Please draw the tail cone that keeps a propeller on its shaft. An underwater vehicle has two such propellers, and we build one vehicle a year.

Everything is measured aft from the hub's rear face. The face is 72 across with a 25.3 bore. The hub is of PA12, 60 long, and its front bears on a steel sleeve. The stainless shaft ends 4 mm inside the bore and has an M10 thread, 24 deep, on its axis. A cross pin drives the propeller, so your part carries no torque.

When the motor runs astern, the propeller pulls aft with up to 400 N. Speed is 1,100 rpm. The part has to come off on deck with a hand key, and it works in sea water down to 2 °C and 6,000 m, where the pressure is 610 bar. Nothing stands behind it.

The shaft stops 4 mm short, so a flat base bears on the hub alone and one central screw clamps the propeller. The clamp doesn't last the dive: at 2 °C and 610 bar the plastics shrink by about 0.6%, so the 60 mm of hub and some 23 mm of acetal under the screw's head give up 0.5 mm, far more than the screw's stretch. The cone still keeps the propeller on, with that much play, but only thread lock keeps the screw from backing out. Use a medium grade, which a hand key still undoes. The base is 72 across, flush with the hub.

Behind 8 mm of cylinder, two cones narrow it to 32 at the tip, 26 aft. That closes the flow behind the hub and still leaves nearly 5 mm of wall round the 22.4 mm head of a countersunk M10. A screw 50 long then takes 20 mm of thread in the shaft.

Tighten the screw to 5 N m. It then pulls with about 2,500 N (5 N m over 0.2 × 10 mm), or 8.4 MPa on the countersink's 299 mm². Running astern adds 400 N, 1.3 MPa more, and 9.7 MPa in all is little for acetal. A torque usual for M10 in steel, 30 N m, would press it with 50 MPa and crush it in time. Acetal also doesn't corrode against the stainless screw, and it turns cleanly from bar. The piece is turned from both ends, then drilled and countersunk.

The part in OpenSCAD (millimetres):

```openscad
// Spinner. z runs aft along the shaft, and the hub's rear face lies at z = 200.

$fn = 96;

PROPELLER_Z = 140;
HUB_R = 38;
HUB_L = 60;
CLEARANCE = 11;    // M10
SUNK_HEAD = 2.24;  // ISO 10642

base = PROPELLER_Z + HUB_L;
tip = base + 26;

module countersunk(m, depth) {
    head = SUNK_HEAD * m / 2;
    shank = CLEARANCE / 2;
    rotate_extrude()
        polygon([[0, 2], [head + 2, 2], [shank, shank - head], [shank, -depth], [0, -depth]]);
}

difference() {
    rotate_extrude()
        polygon([
            [0, base],
            [HUB_R - 2, base],
            [HUB_R - 2, base + 8],
            [28, base + 18],
            [16, tip],
            [0, tip]
        ]);
    translate([0, 0, tip])
        countersunk(10, 30);
}
```
